The tether connector of a sewer crawler swings sideways on a vertical hinge and should stay where it is put. Please design the piece that two springs press against the hinge's hub.

Take the hinge axis as origin, x to the rear, heights from the springs' axes. The hub is stainless, 11 in radius, and turns 45° each way; behind it the neck is as wide as the hub, with straight sides. The body's wall is at x −18. Two 4 mm guide pins stand out of it at y ±21 and end at x −2.5. Round each is a spring, 6.8 across, which gives 52 N at 12 mm length. At full swing the link's flank comes to x −0.35. Free height is from −5.1 to 9.1.

About 0.2 N·m of drag is wanted. Water and grit reach everything, and nobody will grease it. Quantity: 200 a year.

Bronze on stainless runs wet and ungreased without seizing, so I mill the shoe from phosphor bronze.

Two springs give 104 N. At a friction of 0.2 on an 11 mm radius the drag is 104 × 0.2 × 0.011 = 0.23 N·m. The hollow face embraces 80° of the hub and is 8 mm high. Across its 14 mm chord the pressure is 104 / 113 = 0.9 MPa, so wear is slow, and the springs follow it up.

Beyond the hollow the face flares along the tangent, at 50° to x, so the straight neck clears it at 45° of swing. Two ears, 3.2 mm thick, reach out over the guide pins. Their fronts lie at x −6, which gives the springs their 12 mm, and their backs at x −2.8, clear of the link's flank by 2.4 mm. The pin holes are 4.2 mm, loose enough to slide with grit about.

The part in CadQuery (millimetres):

```python
"""Friction shoe."""

from math import cos, radians, sin, tan
import cadquery as cq

YAW_X = 131
SIDES = (-1, 1)
SEAM = 0.2


def polar(r, angle, about=(0, 0)):
    return about[0] + r * cos(radians(angle)), about[1] + r * sin(radians(angle))


SPRING_Y = 21
GUIDE_D = 4
CLEVIS_HUB_R = 11
SHOE_X, SHOE_T, SHOE_HALF, SHOE_EAR = (116.5, 125, 128.2), 8, 16.5, 25.5

back, ear, face = (x - YAW_X for x in SHOE_X)
lip = polar(CLEVIS_HUB_R, 140)
half = [lip, (face, lip[1] + (face - lip[0]) * tan(radians(50))), (face, SHOE_EAR), (ear, SHOE_EAR), (ear, SHOE_HALF - 1), (back, SHOE_HALF - 6)]

piece = (
    cq.Workplane("XY")
    .polyline(half + [(x, -y) for x, y in half[::-1]])
    .threePointArc((-CLEVIS_HUB_R, 0), lip)
    .close()
    .extrude(SHOE_T / 2, both=True)
    .edges("|Z")
    .filter(lambda e: abs(e.Center().x - ear) < 0.01 and abs(e.Center().y) < SHOE_HALF)
    .fillet(3.2)
)

# guide pins
result = (
    piece.copyWorkplane(cq.Workplane("YZ", origin=(face, 0, 0)))
    .pushPoints([(s * SPRING_Y, 0) for s in SIDES])
    .hole(GUIDE_D + SEAM, face - ear)
)
```
